A toothed track belt with a centre guide needs support between its two pulleys. This wheel rolls on the inside of the belt's lower run.

- The axle's centre is 30 mm above the tips of the belt's teeth.
- The belt is 75 mm wide. Its guide is 10 mm wide, stands 3.5 mm above the tooth tips and runs 30.5 mm from the wheel's inner end.
- A swing arm stands 2.35 mm inside that end; the outer end may come level with the belt's edge, 68 mm out.
- It turns on two sealed 6000 bearings (10 × 26 × 8), at 2 to 10 mm and 56.5 to 64.5 mm from the inner end.
- Up to 150 N, at 240 rpm.
- Water, dust and sand get in; nobody greases it.
- 800 pieces a year.

Acetal runs quietly on the belt's teeth, doesn't corrode and takes up little water, so the bearing seats keep their size. At 800 a year it is turned from bar, and no mould is needed.

The wheel fills its room: 60 mm across and 68 mm wide, so nearly the whole belt is supported. An 11 mm groove, 4.5 mm deep, clears the guide by 0.5 mm on each side and 1 mm at the root, and keeps the belt from wandering sideways.

The seats are bored 0.1 mm under the bearing, a heavier press than metal would get, since plastic gives. Between them a 22 mm bore leaves a shoulder for each outer ring. The bearings' middles are 54.5 mm apart, which holds the wheel square under an uneven load. Both bearings sit below the end faces; the outer recess also takes the end screw's washer.

CAD program (OpenSCAD, mm):

```openscad
// Road wheel.

$fn = 96;

BEARING_6000 = [26, 8];  // outside diameter, width
PLASTIC_PRESS = 0.1;
LEAD = 0.5;  // lead-in chamfer
TRACK_Y = 223;
BELT_W = 75;
GROOVE_W = 11;
PULLEY_Y = TRACK_Y - BELT_W / 2;
INNER_SEAT = 2;
OUTER_SEAT = 3.5;
ROAD_D = 60;
ROAD_W = 68;
ROAD_GROOVE = 4.5;
ROAD_Y = PULLEY_Y + BELT_W - ROAD_W;

// Corners (diameter, z) of a wheel's rim with the groove for the belt's guide.
function grooved_rim(d, width, middle, depth) =
    let (a = middle - GROOVE_W / 2, b = middle + GROOVE_W / 2, root = d - 2 * depth)
    [
        [d - 2 * LEAD, 0], [d, LEAD],
        [d, a], [root, a], [root, b], [d, b],
        [d, width - LEAD], [d - 2 * LEAD, width]
    ];

// Corners (diameter, z) of a wheel's bore, from the outer face in: two seats with a shoulder between them.
function bearing_bore(bearing, width, press, sunk) =
    let (
        outside = bearing[0],
        wide = bearing[1],
        seat = outside - press,
        outer = width - sunk - wide,
        inner = INNER_SEAT + wide
    )
    [
        [seat + 2 * LEAD, width], [seat, width - LEAD],
        [seat, outer], [outside - 4, outer], [outside - 4, inner], [seat, inner],
        [seat, LEAD], [seat + 2 * LEAD, 0]
    ];

// The face to revolve about z, through corners (diameter, z).
module half_section(corners) {
    polygon([for (c = corners) [c[0] / 2, c[1]]]);
}

rotate_extrude()
    half_section(concat(
        grooved_rim(ROAD_D, ROAD_W, TRACK_Y - ROAD_Y, ROAD_GROOVE),
        bearing_bore(BEARING_6000, ROAD_W, PLASTIC_PRESS, OUTER_SEAT)
    ));
```
